Three planets of 33 teeth, module 0.4 and 20 degrees, roll inside this fixed gear on centres 11.4 mm from the axis, around a sun of 24 teeth, in a valve actuator made 2,000 times a year. Distances run forward from the motor's face: a plate with a 39 mm recess ends at 4 mm, a casting with a 39 mm recess, 1.3 mm deep, begins at 7.3 mm, a loose washer's front lies at 2.7 mm, and the planets fill 2.9 to 7.9 mm, entering from the motor's side. The gear must centre both neighbours and let four M3 screws pass on a 31 mm square; each planet pushes with 31 N at stall, and the housing leaves 44 mm of width.

The planets fix the tooth count: 24 + 2 × 33 = 90. The teeth run straight through the part, so a broach can cut them all in one pass after turning. 42CrMo4 is ample: 31 N on about 3.6 mm of tooth, with a form factor of 0.5, gives 31 / (3.6 × 0.4 × 0.5) = 43 MPa.

The gear also serves as a spacer. Its flange is 3.3 mm thick, which is the gap between plate and casting, and the four screws clamp it there. A 38.95 mm spigot on each face, 1.2 mm long, centres both neighbours with 0.05 mm of play.

Outside it is 42 mm square, with corners turned to 52 mm. That leaves metal around the 3.4 mm screw holes and stays within the width.

The tooth ends on the motor's side are chamfered by 0.5 mm, since the planets enter there.

CAD program (build123d, mm):

```python
"""Ring gear. Z runs forward from its motor-side face, which lies 2.8 mm in front of the motor's face."""

from math import acos, cos, degrees, pi, radians, sin, tan
from build123d import *

BREAK = 0.3
CLEAR_M3 = 3.4
MODULE, PRESSURE_ANGLE, BACKLASH = 0.4, 20, 0.05
RING_TEETH = 90
TOOTH_LEAD_IN = 0.5  # the ends of the teeth are chamfered down to their roots
RING_L = 5.7
SPIGOT_L = 1.2
SPIGOT_D = 39
RING_BORE = MODULE * (RING_TEETH - 2)
SLIP = 0.05
MOTOR_W = 42
MOTOR_HOLES = 31
STACK_CORNER_D = 52  # ring gear and motor plate: 42 square with turned corners
MOTOR_POINTS = [(a * MOTOR_HOLES / 2, b * MOTOR_HOLES / 2) for a, b in ((1, 1), (-1, 1), (-1, -1), (1, -1))]


def half_section(outside, inside=()):
    """The section of a turned piece; both outlines run toward +Z."""
    inside = list(inside) or [(0, outside[0][1]), (0, outside[-1][1])]
    with BuildSketch(Plane.XZ) as section:
        with BuildLine():
            Polyline([(d / 2, z) for d, z in [*outside, *inside[::-1]]], close=True)
        make_face()
    return section.sketch


def flank(teeth, r_in, r_out, thinning):
    """(radius, half angle in degrees) along an involute tooth, from the root to the tip."""
    pitch_r, alpha = MODULE * teeth / 2, radians(PRESSURE_ANGLE)
    base_r = pitch_r * cos(alpha)
    start = max(r_in, base_r)
    half = (pi * MODULE / 2 - thinning) / (2 * pitch_r) + tan(alpha) - alpha
    radii = [start + (r_out - start) * k / 4 for k in range(5)]
    return [(r, degrees(half - tan(acos(base_r / r)) + acos(base_r / r))) for r in radii]


def polar(r, angle):
    return r * cos(radians(angle)), r * sin(radians(angle))


def toothed(teeth, r_in, r_out, thinning):
    """A gear's outline, with a tooth on +X."""
    side, pitch, edges = flank(teeth, r_in, r_out, thinning), 360 / teeth, []
    for mid in (k * pitch for k in range(teeth)):
        up, down = ([polar(r, mid + way * a) for r, a in side] for way in (-1, 1))
        feet = [polar(r_in, mid + a) for a in (-side[0][1], side[0][1], pitch / 2, pitch - side[0][1])]
        edges += [Edge.make_spline([Vector(p) for p in up]), Edge.make_three_point_arc(up[-1], polar(r_out, mid), down[-1])]
        edges += [Edge.make_spline([Vector(p) for p in down[::-1]]), Edge.make_three_point_arc(*feet[1:])]
        if side[0][0] > r_in:
            edges += [Edge.make_line(feet[0], up[0]), Edge.make_line(down[0], feet[1])]
    return Face(Wire(edges))


def tooth_chamfer(root_d, tip_d, z, way):
    """The section that a chamfer takes off the teeth's ends at z; way points along the teeth."""
    with BuildSketch(Plane.XZ) as section:
        near, far = root_d / 2 - (tip_d - root_d) / 2, tip_d / 2 + (tip_d - root_d) / 2
        with BuildLine():
            Polyline((near, z - way * TOOTH_LEAD_IN), (far, z - way * TOOTH_LEAD_IN), (far, z + way * 2 * TOOTH_LEAD_IN), close=True)
        make_face()
    return section.sketch


def square_with_screw_holes(length):
    with BuildPart() as square:
        with BuildSketch():
            Rectangle(MOTOR_W, MOTOR_W)
            with Locations(*MOTOR_POINTS):
                Circle(CLEAR_M3 / 2, mode=Mode.SUBTRACT)
        extrude(amount=length)
    return square.part


RING_SPIGOT_D = SPIGOT_D - SLIP
RING_OUTSIDE = [(RING_SPIGOT_D - 2 * BREAK, 0), (RING_SPIGOT_D, BREAK), (RING_SPIGOT_D, SPIGOT_L), (STACK_CORNER_D, SPIGOT_L), (STACK_CORNER_D, RING_L - SPIGOT_L),
                (RING_SPIGOT_D, RING_L - SPIGOT_L), (RING_SPIGOT_D, RING_L - BREAK), (RING_SPIGOT_D - 2 * BREAK, RING_L)]
RING_ROOT_D = MODULE * (RING_TEETH + 2.5)
RING_GAPS = (RING_TEETH, RING_BORE / 2, RING_ROOT_D / 2, -BACKLASH)

with BuildPart() as ring:
    add(square_with_screw_holes(RING_L))
    revolve(half_section(RING_OUTSIDE), Axis.Z, mode=Mode.INTERSECT)
    extrude(toothed(*RING_GAPS), RING_L, dir=(0, 0, 1), mode=Mode.SUBTRACT)
    revolve(tooth_chamfer(RING_ROOT_D, RING_BORE, 0, 1), Axis.Z, mode=Mode.SUBTRACT)

result = ring.part
```
